The arms that lift sheets of glass on a loader are hollow boxes 76.2 mm wide, and this part closes the underside of one between its two cheeks of 6.35 mm steel. In millimetres along the arm and up from the tilt axis, the cheeks' lower edge leaves the face of a steel beam at (169.8, -50), heads for (800, 180), then (1460, 125), and ends at (1635, 172); the first corner is eased to a radius of 1500 mm and the second to 30 mm, and the part's outer face follows that edge. With its third of a 560 kg sheet, an arm presses its underside together with up to 12 kN, and 240 arms are built a year.

A single strip can follow the whole edge. It is laser cut from 4.76 mm S235 sheet, 63.5 mm wide to fit between the cheeks and about 1.5 m long, then rolled to the 1500 mm arch and folded at the 30 mm corner.

Its section is 302 mm², so 12 kN gives 40 MPa. The width is only 13 times the thickness and both edges are welded to the cheeks, so the strip will not buckle under that pressure.

At the beam the weld needs a root gap of 2 mm to penetrate, as the arm is most firmly held there. The strip's end is cut square and it rises at 20°, so its inner face, where the root lies, comes 1.6 mm nearer to the beam than its outer face. A gap of 2 mm at the outer face would close to 0.4 mm at the root, so the strip starts 3.6 mm off the beam there, which leaves 2 mm at the root. Mild steel suits the rolling and the welding.

The part in build123d (millimetres):

```python
"""Arm belly."""

import math
from collections import namedtuple
from build123d import *

Tube = namedtuple("Tube", "w h wall")
T5 = 4.76
T6 = 6.35
TILT_BEAM = Tube(254, 203.2, 6.35)
TILT_BEAM_AT = (42.8, -16.6)
TILT_INNER = TILT_BEAM_AT[0] + TILT_BEAM.w / 2
ARM_W = 76.2
ARM_TIP = 1635
ARM_BELLY = [(TILT_INNER, -50), (800, 180, 1500), (1460, 125, 30), (ARM_TIP, 172)]


def bend_radius(t):
    return math.ceil(1.25 * t)


def outline(points):
    """A polygon; a third number rounds that corner."""
    if sum(a[0] * b[1] - a[1] * b[0] for a, b in zip(points, [*points[1:], points[0]])) < 0:
        points = points[::-1]
    with BuildSketch() as sketch:
        Polygon(*[p[:2] for p in points], align=None)
        for x, y, radius in (p for p in points if len(p) == 3):
            fillet(sketch.vertices().sort_by_distance((x, y, 0))[0], radius)
    return sketch.sketch


def strip(points, t):
    """The section of a folded sheet that lies to the left of the points; a third number is that face's radius."""
    ways = [(Vector(*b[:2]) - Vector(*a[:2])).normalized() for a, b in zip(points, points[1:])]
    face, back = [], []
    for p, before, after in zip(points, [ways[0], *ways], [*ways, ways[-1]]):
        shift = Vector(-before.Y - after.Y, before.X + after.X) * (t / (1 + before.dot(after)))
        face.append(p[:2])
        back.append((p[0] + shift.X, p[1] + shift.Y))
        if before is not after:
            left = before.cross(after).Z > 0
            radius = p[2] if len(p) == 3 else bend_radius(t) + t * left
            face[-1] += (radius,)
            back[-1] += (radius - t if left else radius + t,)
    return outline(face + back[::-1])


# Rolled to the arch of the arm.
with BuildPart() as part:
    (x0, z0), (x1, z1) = ARM_BELLY[0], ARM_BELLY[1][:2]
    gap = 2 + T5 * (z1 - z0) / math.dist((x0, z0), (x1, z1))  # at the outer face; the square end leans in, to 2 mm at the weld's root
    start = (x0 + gap, z0 + gap * (z1 - z0) / (x1 - x0))
    extrude(Plane.XZ * strip([start, *ARM_BELLY[1:]], T5), amount=ARM_W / 2 - T6, both=True)

result = part.part
```
